Two of these go on each stockpot lid, 600 a year. The lid also gets turned over and carried as a pan, holding four litres.

Datum: the lid's axis and the level of the rivets, with the lid the right way up. The skirt is 175.25 mm in outside radius. The lid's flat top is 22 mm above the datum and the skirt's edge 22 mm below. Four 4 mm rivets hold each handle, on one level, at 13.3 and 21 degrees either side of its middle.

The lid turns on the pot, and the pot's own handles reach up to 32 mm below the datum; yours must pass over them. Leave 35 mm between grip and skirt for a hand in a cloth. The grip should stand well off the table when the lid is upside down. One handle may take the full pan, 65 N. It sees steam and daily washing.

The grip has to be low when the lid covers the pot and high when it is a pan, so the loop droops toward the skirt's edge. It runs 20 mm below the rivets. Upside down, that puts it 42 mm above the table. Its underside stays 5.5 mm clear of the pot's handles.

It is investment cast in phosphor bronze, which takes these curves and withstands steam. The grip is about 12 mm thick and stands 50 mm clear of the skirt.

The load is light. Where the legs thin to about 9 mm, the overhang gives 32.5 N × 42 mm / 70 mm³ = 20 MPa, well inside the bronze's strength, so the bar can stay slim.

The feet are 4 mm thick and curved to the skirt, with a 22 mm and an 18 mm lobe round the rivets. They fit between the lid's shoulder and its edge. The holes are 4.2 mm, drilled in a jig after casting.

CAD program (FreeCAD, mm):

```python
"""Lid handle."""

import FreeCAD as App
import Part
from FreeCAD import Vector
from math import acos, atan2, cos, radians, sin, sqrt

POT_R = 173
LID_T = 1.5
LID_PLAY = 0.75
LID_R = POT_R + LID_PLAY + LID_T
LID_FOOT_T = 4
LID_WAIST = 13
LID_FOOT = [(10.3, -3, 12), (13.3, 0, 22), (21, 0, 18)]
LID_LOOP = [(10.2, -7, 2, 18), (9.4, 4, -6, 12), (9.6, 14, -14, 8.5), (11, 29, -19, 8.5), (10.5, 44, -21, 9), (6, 55, -21, 11.5), (0, 57, -20, 12.5)]
FOOT_EDGE, WAIST_FILLET = 1.5, 4
LID_RIVET = 4
RIVET_PLAY = 0.2


def radial(angle, radius, z=0):
    """A plane on a round wall, facing outward, with its y upward."""
    out = Vector(cos(radians(angle)), sin(radians(angle)), 0)
    turn = App.Rotation(Vector(-out.y, out.x, 0), Vector(0, 0, 1), out, "ZXY")
    return App.Placement(out * radius + Vector(0, 0, z), turn)


def rivet_angles(foot):
    return [way * angle for way in (1, -1) for angle, *_ in foot[1:]]


def loop_sections(wall_r, loop, count=61):
    """Evenly spaced planes and diameters from heel to heel, with the corners between the rows rounded off."""
    rows = [(-angle, *rest) for angle, *rest in loop[:-1]] + loop[::-1]
    for _ in range(6):
        rows = [rows[0], *([u + (v - u) * k for u, v in zip(a, b)] for a, b in zip(rows, rows[1:]) for k in (0.25, 0.75)), rows[-1]]
    points = [radial(angle, wall_r + off, z).Base for angle, off, z, _ in rows]
    run = [0]
    for a, b in zip(points, points[1:]):
        run.append(run[-1] + (b - a).Length)
    seam = Vector(0, 0, 1)
    for k in range(count):
        distance = run[-1] * (k + 0.2) / (count - 0.6)
        i = sum(r <= distance for r in run)
        way = points[i + 1] - points[i - 1]
        seam = way.cross(seam).cross(way).normalize()
        turn = App.Rotation(seam, way.cross(seam), way, "ZXY")
        yield App.Placement(points[i], turn), rows[i][3]


def line(start, end):
    return Part.LineSegment(start, end).toShape()


def arc(centre, start, end):
    """The shorter arc between two points around a centre."""
    toward = start + end - centre * 2
    middle = centre + toward * ((start - centre).Length / toward.Length)
    return Part.Arc(start, middle, end).toShape()


wall_r = LID_R
foot_t = LID_FOOT_T
foot = LID_FOOT
waist = LID_WAIST

middle = (foot[1][0] + foot[2][0]) / 2
heel, inner, outer = [Vector((wall_r + foot_t) * sin(radians(angle - middle)), z, 0) for angle, z, _ in foot]
heel_r, inner_r, outer_r = [d / 2 for *_, d in foot]
way = inner - heel
heading = atan2(way.y, way.x)
spread = acos((heel_r - inner_r) / way.Length)
below, above = (Vector(cos(heading + a), sin(heading + a), 0) for a in (-spread, spread))

sides = []
outer_ends = []
rise = waist / 2 + WAIST_FILLET
inner_reach = sqrt((inner_r + WAIST_FILLET) ** 2 - rise**2)
outer_reach = sqrt((outer_r + WAIST_FILLET) ** 2 - rise**2)
for side, tangent in ((-1, below), (1, above)):
    # centres of the waist fillets, and where they touch the circles and the waist
    a = Vector(inner.x + inner_reach, side * rise, 0)
    b = Vector(outer.x - outer_reach, side * rise, 0)
    on_inner = inner + (a - inner) * (inner_r / (inner_r + WAIST_FILLET))
    on_outer = outer + (b - outer) * (outer_r / (outer_r + WAIST_FILLET))
    waist_a = Vector(a.x, side * waist / 2, 0)
    waist_b = Vector(b.x, side * waist / 2, 0)
    sides.append([
        line(heel + tangent * heel_r, inner + tangent * inner_r),
        arc(inner, inner + tangent * inner_r, on_inner),
        arc(a, on_inner, waist_a),
        line(waist_a, waist_b),
        arc(b, waist_b, on_outer),
    ])
    outer_ends.append(on_outer)
lower, upper = sides
outer_end = Part.Arc(outer_ends[0], outer + Vector(outer_r, 0, 0), outer_ends[1]).toShape()
heel_end = arc(heel, heel + above * heel_r, heel + below * heel_r)
outline = Part.Wire([*lower, outer_end, *upper[::-1], heel_end])
face = Part.Face(outline)
face.Placement = radial(middle, wall_r + foot_t - FOOT_EDGE)

# the edges run the way the die opens
face.translate(Vector(-3 * foot_t, 0, 0))
pad = face.extrude(Vector(6 * foot_t, 0, 0))
pad = pad.common(Part.makeCylinder(wall_r + foot_t, wall_r, Vector(0, 0, -wall_r / 2)))
edges = [edge for f in pad.Faces if isinstance(f.Surface, Part.Cylinder) for edge in f.Edges]
pad = pad.makeFillet(FOOT_EDGE, edges)

sections = []
for plane, d in loop_sections(wall_r, LID_LOOP):
    section = Part.Wire(Part.makeCircle(d / 2))
    section.Placement = plane
    sections.append(section)
casting = Part.makeLoft(sections, True, False, False, 8)
casting = casting.fuse(pad).fuse(pad.mirror(Vector(0, 0, 0), Vector(0, 1, 0)))
casting = casting.cut(Part.makeCylinder(wall_r, wall_r, Vector(0, 0, -wall_r / 2)))
for angle in rivet_angles(foot):
    rivet = Part.makeCylinder((LID_RIVET + RIVET_PLAY) / 2, 2 * foot_t)
    rivet.Placement = radial(angle, wall_r - foot_t / 2)
    casting = casting.cut(rivet)

result = casting
Part.show(result)
```
